Safety shutters in a switchgear cabinet are opened by two levers on each side, one above the other. Each pair needs a support on the side wall.

Datum: the wall's inner face, and the level midway between the pivots.

- The levers are 4 mm plates that swing parallel to the wall. Their wall-side faces are 66 mm from it.
- They turn on 8 mm pins, 31 mm above and below the datum level. The pins measure 9.5 mm from head to clip, for lever and support together.
- The wall is 2 mm sheet with 5.5 mm holes 80 mm above and below the datum, for M5 × 8 screws put in from outside.
- Each pin bears up to 200 N, in any direction along the wall.
- The levers' rollers pass 90 mm behind the pivots and need the space there.

The shop needs 3,000 a year and has no press tools for them.

The pivots stand 66 mm off the wall, and the screws come from outside. A hat-shaped strip answers both: two feet on the wall, two legs, and a face that carries the pins. It is cut by laser from 5 mm S235, folded four times, tapped and zinc plated.

The 5 mm plate and the 4 mm lever fill the pins' 9.5 mm with 0.5 mm to spare. The same thickness gives the M5 screws a full thread in the feet, so no nuts are needed inside.

The worst load is level, on both pins: 400 N at 68 mm tips the bracket with 27 N m over the edges of its feet. These are 25 mm from the screws, so each screw bears about 540 N, easy for M5.

The strip is 50 mm wide, which leaves the rollers' space 90 mm back free. The pin holes are 8.2 mm.

The model, in FreeCAD:

```python
"""Lever bracket."""

import FreeCAD as App
import Part
from FreeCAD import Vector

X, Y = Vector(1, 0, 0), Vector(0, 1, 0)
PIN_HOLE = 8.2
T = 2
WALL = 388  # outer face of the side walls
INNER = WALL - T
LEVER_X, LEVER_T, LEVER_Y, RAMP_Z = 316, 4, 310, 945
LOW_PIVOT, HIGH_PIVOT = (LEVER_Y, RAMP_Z - 31), (LEVER_Y, RAMP_Z + 31)
LEVER_BRACKET_T = 5
LEVER_BRACKET_BOLTS = [(LEVER_Y, RAMP_Z - 80), (LEVER_Y, RAMP_Z + 80)]


def bend_edges(shape, xs):
    """The edges along Y at the given x positions, without those at the ends of the feet."""
    return [
        e for e in shape.Edges
        if abs(e.CenterOfMass.y) < 1e-4
        and abs(e.CenterOfMass.z) < 89
        and any(abs(e.CenterOfMass.x - x) < 1e-4 for x in xs)
    ]


t = LEVER_BRACKET_T
face, foot = LEVER_X + LEVER_T + 0.2 + t / 2 - INNER, -t / 2

# folded strip, drawn with sharp corners
corners = [
    (foot + t / 2, -90),
    (foot + t / 2, -58 + t / 2),
    (face + t / 2, -58 + t / 2),
    (face + t / 2, 58 - t / 2),
    (foot + t / 2, 58 - t / 2),
    (foot + t / 2, 90),
    (foot - t / 2, 90),
    (foot - t / 2, 58 + t / 2),
    (face - t / 2, 58 + t / 2),
    (face - t / 2, -58 - t / 2),
    (foot - t / 2, -58 - t / 2),
    (foot - t / 2, -90),
]
points = [Vector(x, -25, z) for x, z in corners]
bracket = Part.Face(Part.makePolygon(points + points[:1])).extrude(Y * 50)

# inside bend radius t, outside 2 * t
bracket = bracket.makeFillet(t, bend_edges(bracket, (foot - t / 2, face + t / 2)))
bracket = bracket.makeFillet(2 * t, bend_edges(bracket, (foot + t / 2, face - t / 2)))

holes = [
    Part.makeCylinder(PIN_HOLE / 2, 2 * t, Vector(face - t, 0, z - RAMP_Z), X)
    for _, z in (LOW_PIVOT, HIGH_PIVOT)
]
holes += [
    Part.makeCylinder(5 / 2, 2 * t, Vector(foot - t, 0, z - RAMP_Z), X)
    for _, z in LEVER_BRACKET_BOLTS
]

result = bracket.cut(holes)
Part.show(result)
```
